- Closes the motor bay under the hull of a sewer crawler, and comes off for service.
- Datum: centre of the hull's underside, x right, y forward.
- The underside is 94 × 320 mm with 6 mm bevelled corners. The opening is 66 mm wide and 290 long, with a 2 mm cord seal in a groove 3 mm outside it.
- The hull offers M4 threads at (±41.5, ±13), (±41.5, ±67) and (±24, ±154).
- A flat steel brace lies against the cover from below, over most of its length. Its four M5 screws pass through into the hull at (±41.5, ±125).
- 1 bar of pressure either way; wet concrete and grit.
- 150 a year.

The brace must lie flat on this cover, so nothing may stand proud. That decides countersunk M4 screws, and their heads need 2.2 mm of depth. A 4 mm plate holds them and still has metal beneath.

Pressure agrees with that thickness. One bar from outside presses the plate across the 66 mm opening and gives at most 0.75 × 0.1 × (66 / 4)² = 20 MPa. From inside, the plate hangs on the screw rows, 83 mm apart, and sees about 0.75 × 0.1 × (83 / 4)² = 32 MPa; 6061-T6 yields at 240. The total push is about 2.1 kN, shared by twelve M4 screws and the four M5 of the brace, or some 130 N each.

The outline follows the hull. The inner face stays plain because the groove is in the hull, so one set-up from 6061 plate does the whole part. The outer edge is broken by 0.4 mm, and hard anodising stands up to the grit.

The model, in build123d:

```python
"""Bottom cover, drawn upside down: z = 0 on the hull's underside, +z down, x right, y to the rear."""

import math
from build123d import *

BOTH = (-1, 1)


def corners(u, v):
    return [(a * u, b * v) for a in BOTH for b in BOTH]


def on(face, pattern, lift=0):
    return [face * Pos(u, v, lift) for u, v in pattern]


def up(z):
    return Pos(0, 0, z)


CLEARANCE = {2: 2.4, 2.5: 2.9, 3: 3.4, 4: 4.5, 5: 5.5, 6: 6.6, 8: 9}  # ISO 273
SINK = 2.24  # ISO 10642 head, in thread diameters
EDGE_BREAK = 0.4
BODY_X = 47
BODY_Y = 160
BODY_CORNER = 6
BELLY_T = 4
BELLY_SCREWS = corners(41.5, 13) + corners(41.5, 67) + corners(24, 154)
BRACE_SCREWS = corners(41.5, 125)


def section(*points):
    """Half section of a round piece: corners (diameter, z), or (diameter, z, chamfer)."""
    spots, outline = [Vector(p[0] / 2, 0, p[1]) for p in points], []
    for k, (point, spot) in enumerate(zip(points, spots)):
        if len(point) > 2 and point[2]:
            outline += [spot + (other - spot).normalized() * point[2] for other in (spots[k - 1], spots[(k + 1) % len(spots)])]
        else:
            outline.append(spot)
    return Face(Wire.make_polygon(outline))


def cut(places, tool):
    with Locations(*places):
        add(tool, mode=Mode.SUBTRACT)


def bore(places, *steps, lead=0, point=False):
    """Stepped holes, (diameter, depth) from the mouth inward."""
    outline, depth = [(0, 0), (steps[0][0] + 2 * lead, 0)], lead
    for k, (d, end) in enumerate(steps):
        outline += [(d, -depth)] * bool(k or lead) + [(d, -end)]
        depth = end
    tip = steps[-1][0] / 2 / math.tan(math.radians(59)) if point else 0
    cut(places, Solid.revolve(section(*outline, (0, -depth - tip)), 360, Axis.Z))


def countersink(places, d, through):
    bore(places, (CLEARANCE[d], through), lead=(SINK * d - CLEARANCE[d]) / 2)


def body_plan():
    with BuildSketch(mode=Mode.PRIVATE) as area:
        Rectangle(2 * BODY_X, 2 * BODY_Y)
        chamfer(area.vertices(), BODY_CORNER)
    return area.sketch


with BuildPart() as cover:
    extrude(body_plan(), BELLY_T)
    chamfer(cover.edges().group_by(Axis.Z)[-1], EDGE_BREAK)
    countersink(on(up(BELLY_T), BELLY_SCREWS), 4, BELLY_T)
    bore(on(up(BELLY_T), BRACE_SCREWS), (CLEARANCE[5], BELLY_T))

result = cover.part
```
